Two plastic finger pads of a spinning toy are joined by this axle, on which the body and a propeller run. Heights are from its lower end.

- Lower pad (PP) surrounds it up to z 4.2, with its outer face at z -1.5
- Body bushes, 2.04 mm bore, at z 4.4 to 6.4 and 22.9 to 24.9
- Propeller bushes, same bore, at z 25.1 to 27.1 and 32.9 to 34.9
- Upper pad (PP) starts at z 35.6, with its outer face at z 43.5
- Bushes and washers are threaded on from the upper end after the lower pad is fitted
- 90 N pull and 50 N push between the pads
- 30 N sideways on the upper pad at z 42.7, with the body held
- The propeller's bushes turn at 8,100 rpm in hover
- 200,000 needed yearly

Bending sizes this pin. The side load acts 17.8 mm above the upper body bush: 30 x 17.8 = 534 N mm, which is 680 MPa at 2 mm diameter. At 1.5 mm it would be 1,600 MPa, beyond hardened 420 stainless at roughly 1,300 MPa. So the journal is 2 mm, hardened, and ground to run in the bushes.

Cold heading forms the lower end from wire without cutting: a head 3.8 x 0.7 mm on a 2.2 mm shank, which the lower pad's plastic can grip against the pull.

The upper end must pass the 2.04 mm bores, so it cannot have a head. Its last 6.1 mm is reduced to 1.8 mm for a diamond knurl that rises to 1.95 mm and bites into the upper pad. A chamfer at the tip starts the press. The total length is 42 mm.

CAD program (build123d, mm):

```python
"""Spindle."""

from functools import cache
from build123d import *

LEAD_IN = 0.3
SPINDLE_D, SPINDLE_L, SPINDLE_Z = 2, 42, 1.5  # SPINDLE_Z, HUB_TOP and STEM_Z count from the lower pad's outer face, 1.5 below the spindle's lower end
SPINDLE_HEAD_D, SPINDLE_HEAD_H, SHANK_D, SHANK_L = 3.8, 0.7, 2.2, 3  # the end that is moulded into the lower pad
KNURL_D = 1.8  # before knurling; the crests rise to 1.95 and pass the bushes
FLANGE_T = 0.4
SHIM_T = 0.2
END_FLOAT = 0.5
HUB_TOP = 36
STEM_Z = HUB_TOP + FLANGE_T + SHIM_T + END_FLOAT
KNURL_L = SPINDLE_Z + SPINDLE_L - STEM_Z - LEAD_IN


def profile(*points):
    """A closed outline of (r, z) corners, to be revolved about z."""
    return Face(Wire.make_polygon([(r, 0, z) for r, z in points]))


def spindle_outline(stock=0):
    """Head, shank, journal and knurled end as (r, z), with stock on the journal."""
    head, shank, journal, end, step = SPINDLE_HEAD_D / 2, SHANK_D / 2, SPINDLE_D / 2 + stock, KNURL_D / 2, SPINDLE_L - KNURL_L
    return [(0, 0), (head - 0.2, 0), (head, 0.2), (head, SPINDLE_HEAD_H), (shank + 0.2, SPINDLE_HEAD_H), (shank, SPINDLE_HEAD_H + 0.2), (shank, SHANK_L), (journal, SHANK_L + 0.2),
            (journal, step - LEAD_IN), (end, step), (end, SPINDLE_L - LEAD_IN), (end - 0.2, SPINDLE_L), (0, SPINDLE_L)]


@cache
def make_spindle():
    """Carries both pads, so that the fingers' pinch passes by the body and the propeller. Its head holds the lower pad, and a diamond knurl the upper one. The lower end is z = 0."""
    with BuildPart() as spindle:
        revolve(profile(*spindle_outline()), Axis.Z)
    return spindle.part


result = make_spindle()
```
